- Four of these hold up one battery tray in a driverless truck; there are two trays, so 320 a year.
- They stand on a steel deck whose top is 391 mm above the floor. The tray's underside is at 560 mm.
- One M8 screw per pillar holds down the tray, and at the front the battery's foot with it. It reaches up to 14 mm below the tray.
- A battery weighs 75 kg. Pulled forward for a change, it stands over the front two pillars alone.
- The truck brakes at up to 1.4 m/s².
- A sprung plate moves up and down beside the pillars. Its edge stays just 20 mm from the nearest pillar's axis.
- Dry cabinet, no heat.

Height and screw are given, which leaves the section. A 25 mm round bar of S355, sawn to 169 mm and welded to the deck, needs no orientation and leaves at least 7 mm to the moving plate.

The load is small. With the battery pulled out, each front pillar carries 75 × 9.81 / 2 = 368 N. Braking pushes 105 N on four pillars; at 169 mm height that bends each by 4.4 N m, or 3 MPa. The diameter is there for the thread and a sound weld, not for strength.

The top is tapped M8, 18 mm deep, so the longest screw has 4 mm to spare, and the tap drill goes further for the tap's lead. The thread is masked when the welded frame is powder-coated.

CAD program (CadQuery, mm):

```python
"""Battery pillar. z = 0 is the deck's top, 391 above the floor."""

import cadquery as cq

DECK_Z = 376
DECK_T = 15
DECK_TOP = DECK_Z + DECK_T
PILLAR_D = 25
PILLAR_TOP = 560
PITCH = {3: 0.5, 4: 0.7, 5: 0.8, 6: 1, 8: 1.25, 10: 1.5, 12: 1.75, 14: 1.5, 16: 2, 22: 1.5}
TAP_DRILL = {3: 2.5, 4: 3.3, 5: 4.2, 6: 5, 8: 6.8, 10: 8.5, 12: 10.2, 16: 14}


def blind_thread(wp, diameter, depth):
    """A tapped hole, with the tap drill's hole three pitches deeper."""
    return wp.cboreHole(TAP_DRILL[diameter], diameter, depth, depth + 3 * PITCH[diameter])


pillar = cq.Workplane("XY").circle(PILLAR_D / 2).extrude(PILLAR_TOP - DECK_TOP)
pillar = blind_thread(pillar.faces(">Z").workplane(), 8, 18)

result = pillar
```
